This insulating hub hangs a thin winding on a motor shaft and holds seven copper commutator segments. The datum is its front end, which runs against a washer 3.4 mm across.

The shaft is 1.47 mm with a flat 0.2 mm deep from 0.5 to 2.0 mm. The winding is 8.4 mm inside and 9.6 mm outside, arrives from the front and ends at 1.4 mm. Seven 0.2 mm wires leave it and are welded to the segments' risers, which lie from 1.85 to 2.2 mm and reach 7.6 mm across. The segments run back from there and end in toes hooked inwards, at about 7 mm. Their track is turned to 3.6 mm afterwards, and brushes cover it from 3.65 to 5.85 mm. The fixed shell is 10 mm inside, and the next part on the shaft begins at 7.75 mm. Speed is 8,000 rpm, stall torque 9 mN·m. Yearly number: 5,000.

Eight metal pieces must be held in line and insulated from each other, so the hub is injection moulded round shaft and segments in one shot. PPS with 40% glass keeps its shape beside the wire welds. It also fills the shaft's flat, which carries the torque.

A boss 3.4 mm across and 0.5 mm high takes the thrust. The winding slides over an 8.3 mm seat, with 0.05 mm all round for glue, and stops at a 9.4 mm rim. Seven notches in that rim let the wires through to the risers.

The segments are held at both ends against spin and brush drag. A collar, 5.2 mm across and 0.8 mm long, buries the roots of the risers, and the barrel's nose buries the toes. Between them the barrel is 3.4 mm across, so the gaps lie 0.1 mm below the finished track and the brushes touch only copper.

The model, in CadQuery:

```python
"""Commutator hub. Thrust boss, seat and notched rim for the winding, and the barrel that the segments lie on.
A collar holds down their risers, and the barrel's nose their toes."""

import math
import cadquery as cq

GEARHEAD_L = 24.2
RING_L = 1.4
MOTOR_L = 34.6
EDGE = 0.1  # broken edge at each seam
LEAD = 0.3  # lead-in of spigots and threads
SMALL_LEAD = 0.15  # lead-in on the small parts
BLEND = 0.3
RUN = 0.03
MOULDED = 0.1
END_PLAY = 0.05
NOSE_L = 5
NOSE_RECESS_L = 1.4
CORE_BODY_L = 5.5
MAGNET_L = 20
COIL_BORE = 8.4
ROTOR_D, ROTOR_FLAT = 1.5, 0.2
ROTOR_SHAFT_D = ROTOR_D - RUN
MOTOR_BUSH_FLANGE_T = 0.5
WASHER_T = 0.2
COLLAR_L = 1
MOTOR_PINION_L = 2.3
HUB_BOSS_D, HUB_BOSS_L, HUB_T, HUB_RIM_D, HUB_RIM_T, HUB_NOTCH_D = 3.4, 0.5, 1.7, 9.4, 0.8, 1
HUB_KEY_L = 1.5  # flat on the shaft under the hub
HUB_COLLAR_D, HUB_COLLAR_L, HUB_NOSE_L, HUB_NOSE_LEAD = 5.2, 0.8, 1.3, 0.4  # they bury the two ends of each segment
SEGMENTS, TRACK_D, SKIM, UNDERCUT = 7, 3.6, 0.05, 0.1  # stock for truing the track, and how far the gaps lie under it
SEGMENT_T, SEGMENT_W, SEGMENT_L, SEGMENT_R, RISER_D = 0.35, 1.3, 4.3, 0.3, 7.6
TOE_W, TOE_NECK, TOE_L, TOE_ANGLE = 0.6, 0.3, 0.65, 45  # the hook at a segment's free end
SENSOR_T = 1.4
YOKE_T = 0.6
YOKE_CLEAR = 0.7
MOTOR_AT = GEARHEAD_L + RING_L
NOSE_AT = MOTOR_AT - NOSE_L
FRONT_BUSH_AT = NOSE_AT + NOSE_RECESS_L
MAGNET_AT = MOTOR_AT + CORE_BODY_L
CORE_END_AT = MAGNET_AT + MAGNET_L
COLLAR_AT = FRONT_BUSH_AT - MOTOR_BUSH_FLANGE_T - WASHER_T - COLLAR_L
ROTOR_AT = COLLAR_AT - MOTOR_PINION_L
HUB_AT = CORE_END_AT + MOTOR_BUSH_FLANGE_T + WASHER_T + END_PLAY
HUB_FACE_AT = HUB_AT + HUB_BOSS_L + HUB_T
SEGMENT_AT = HUB_FACE_AT - SEGMENT_T
CAP_AT = MOTOR_AT + MOTOR_L
YOKE_AT = CAP_AT + YOKE_CLEAR
ROTOR_END_AT = YOKE_AT + YOKE_T + SENSOR_T
ROTOR_L = ROTOR_END_AT - ROTOR_AT
HUB_KEY_Z = HUB_AT + HUB_BOSS_L - ROTOR_AT
BAR_R = TRACK_D / 2 + SKIM - SEGMENT_T / 2  # to the middle of a segment's thickness


def polar(r, angle):
    return r * math.cos(math.radians(angle)), r * math.sin(math.radians(angle))


def make_motor_shaft():
    """One flat drives the pinion, and the hub is moulded into the other."""
    shaft = cq.Workplane("XY").circle(ROTOR_SHAFT_D / 2).extrude(ROTOR_L).edges("%CIRCLE").chamfer(SMALL_LEAD)
    for start, length in ((0, MOTOR_PINION_L), (HUB_KEY_Z, HUB_KEY_L)):
        flat = cq.Workplane("XY").box(ROTOR_D, ROTOR_D, length, centered=(False, True, False))
        shaft = shaft.cut(flat.translate((ROTOR_SHAFT_D / 2 - ROTOR_FLAT, 0, start)))
    return shaft


def segment_blank():
    """One commutator bar as it goes into the mould, about the axis, its middle on +x: a riser, the bar, and a narrow toe that hooks inward."""
    knee = SEGMENT_L + TOE_NECK
    along, inward = polar(TOE_L, TOE_ANGLE)
    way = cq.Wire.makePolygon([
        cq.Vector(RISER_D / 2, 0, SEGMENT_T / 2),
        cq.Vector(BAR_R, 0, SEGMENT_T / 2),
        cq.Vector(BAR_R, 0, knee),
        cq.Vector(BAR_R - inward, 0, knee + along),
    ]).fillet(SEGMENT_R + SEGMENT_T / 2)
    bar = (
        cq.Workplane("YZ", origin=(RISER_D / 2, 0, SEGMENT_T / 2))
        .rect(SEGMENT_W, SEGMENT_T)
        .sweep(way)
    )
    beside_toe = (
        cq.Workplane("XY", origin=(0, 0, SEGMENT_L))
        .rarray(1, TOE_W + SEGMENT_W, 1, 2)
        .rect(RISER_D, SEGMENT_W)
        .extrude(HUB_NOSE_L)
    )
    return bar.cut(beside_toe)


face, barrel_d, barrel_l = HUB_FACE_AT - HUB_AT, TRACK_D - 2 * UNDERCUT, SEGMENT_L - SEGMENT_T + HUB_NOSE_L

boss = cq.Workplane("XY").circle(HUB_BOSS_D / 2).extrude(HUB_BOSS_L)
hub = (
    cq.Workplane("XY", origin=(0, 0, HUB_BOSS_L))
    .circle((COIL_BORE - MOULDED) / 2)
    .extrude(HUB_T)
    .faces("<Z")
    .edges()
    .chamfer(LEAD)
    .union(boss)
    .edges(cq.selectors.BoxSelector(
        (-HUB_BOSS_D, -HUB_BOSS_D, HUB_BOSS_L - 0.1),
        (HUB_BOSS_D, HUB_BOSS_D, HUB_BOSS_L + 0.1),
        boundingbox=True,
    ))
    .fillet(BLEND)
)

rim_plane = cq.Workplane("XY", origin=(0, 0, face - HUB_RIM_T))
notches = (
    rim_plane.polarArray(HUB_RIM_D / 2 + EDGE, 0, 360, SEGMENTS)
    .circle(HUB_NOTCH_D / 2)
    .extrude(HUB_RIM_T)
)
rim = rim_plane.circle(HUB_RIM_D / 2).extrude(HUB_RIM_T).cut(notches)

collar = cq.Workplane("XY", origin=(0, 0, face)).circle(HUB_COLLAR_D / 2).extrude(HUB_COLLAR_L)
barrel = (
    cq.Workplane("XY", origin=(0, 0, face))
    .circle(barrel_d / 2)
    .extrude(barrel_l)
    .faces(">Z")
    .edges()
    .chamfer(HUB_NOSE_LEAD)
)
hub = hub.union(rim).union(collar).union(barrel)

segment = segment_blank().translate((0, 0, SEGMENT_AT - HUB_AT))
for i in range(SEGMENTS):
    hub = hub.cut(segment.rotate((0, 0, 0), (0, 0, 1), i * 360 / SEGMENTS))

result = hub.cut(make_motor_shaft().translate((0, 0, ROTOR_AT - HUB_AT)))
```
